The hand tiller of a driverless truck swivels on a 35 mm spindle. This part holds the spindle's bearings below the body's top plate.
- Bearings: two, 35 x 62 x 14 mm, each good for 10 kN standing.
- Load: 420 N m of tilting, when someone leans on the lowered tiller.
- Plate: 15 mm steel with an 80.4 mm hole and four M8 threads on a 98 mm circle, reached from below.
- The tiller's foot turns 19 mm above the plate's underside. A felt ring, 64 x 80 x 6 mm, sits between it and this part and must be squeezed by 1 mm.
- An angle sensor 80 mm across hangs from the lower end by two M4 screws on a 71 mm circle.
- Room below the plate: 80 mm for this part; the sensor, 28 mm high, has its own room under it. 150 a year.

The further apart the bearings, the less they carry. I make the cup 80 mm long with a bearing at each end, 66 mm between middles: 420 / 0.066 = 6.4 kN, against the 10 they stand.

The top is set by the felt ring. It needs 5 mm under the foot, so the cup rises 14 mm into the plate. The other 66 mm hang below, within the room allowed.

It is turned from 6061-T6 and bored from both ends. An 80 mm body fits the plate's hole and leaves 9 mm of wall round the bearings. Their seats are 61.98 mm for a light press and end at 2.5 mm shoulders, which fix the spacing.

A flange 116 mm across and 12 thick bears on the plate's underside, with four 9 mm holes for the M8 screws. Two M4 threads in the lower face take the sensor.

CAD program (FreeCAD, mm):

```python
"""Bearing cup."""

import math
import FreeCAD as App
import Part
from FreeCAD import Vector

UP = Vector(0, 0, 1)
DOWN = Vector(0, 0, -1)
CLEAR = {3: 3.4, 4: 4.5, 5: 5.5, 6: 6.6, 8: 9, 10: 11}  # ISO 273 clearance holes
TIGHT = 0.02  # seats of outer bearing rings, off the hole
BODY_TOP = 797
HOUSING_T = 4
SEAT_T = 15
SEAT_TOP = BODY_TOP - HOUSING_T
SEAT_LOW = SEAT_TOP - SEAT_T
CUP_D, CUP_FLANGE, CUP_FLANGE_T, CUP_LOW, CUP_TOP, CUP_PCD = 80, 116, 12, 712, 792, 98
SENSOR_PCD = 71


def polar(r, angle):
    return r * math.cos(math.radians(angle)), r * math.sin(math.radians(angle))


def circle_of(d, count, start=0):
    return [polar(d / 2, start + 360 * k / count) for k in range(count)]


def drill(part, points, z, d, depth, way=DOWN):
    """Holes in the part, each sunk along way from a level face."""
    return part.cut([Part.makeCylinder(d / 2, depth, Vector(x, y, z), way) for x, y in points])


def turned(*points):
    """A profile (r, z) revolved about z; a third number chamfers that corner."""
    profile = []
    for before, here, after in zip(points[-1:] + points[:-1], points, points[1:] + points[:1]):
        p = Vector(here[0], 0, here[1])
        if len(here) > 2:
            profile += [p + (Vector(q[0], 0, q[1]) - p).normalize() * here[2] for q in (before, after)]
        else:
            profile.append(p)
    face = Part.Face(Part.makePolygon(profile + profile[:1]))
    return face.revolve(Vector(0, 0, 0), UP, 360)


BEARING_6007 = (35, 62, 14)


def make_bearing_cup():
    """Holds two 6007 bearings for the tiller's spindle. z runs up from the truck's floor; the plate's underside is at z = 778 (SEAT_LOW)."""
    seat, wide, r, flange = (BEARING_6007[1] - TIGHT) / 2, BEARING_6007[2], CUP_D / 2, SEAT_LOW - CUP_FLANGE_T
    cup = turned((seat, CUP_LOW, 0.5), (r, CUP_LOW, 0.5), (r, flange), (CUP_FLANGE / 2, flange, 0.5), (CUP_FLANGE / 2, SEAT_LOW, 0.5), (r, SEAT_LOW), (r, CUP_TOP, 0.5),
                 (seat, CUP_TOP, 0.5), (seat, CUP_TOP - wide), (seat - 2.5, CUP_TOP - wide), (seat - 2.5, CUP_LOW + wide), (seat, CUP_LOW + wide))
    cup = drill(cup, circle_of(CUP_PCD, 4, 45), SEAT_LOW, CLEAR[8], CUP_FLANGE_T)
    cup = drill(cup, circle_of(SENSOR_PCD, 2, 90), CUP_LOW, 4, 14, UP)
    return cup


result = make_bearing_cup()
Part.show(result)
```
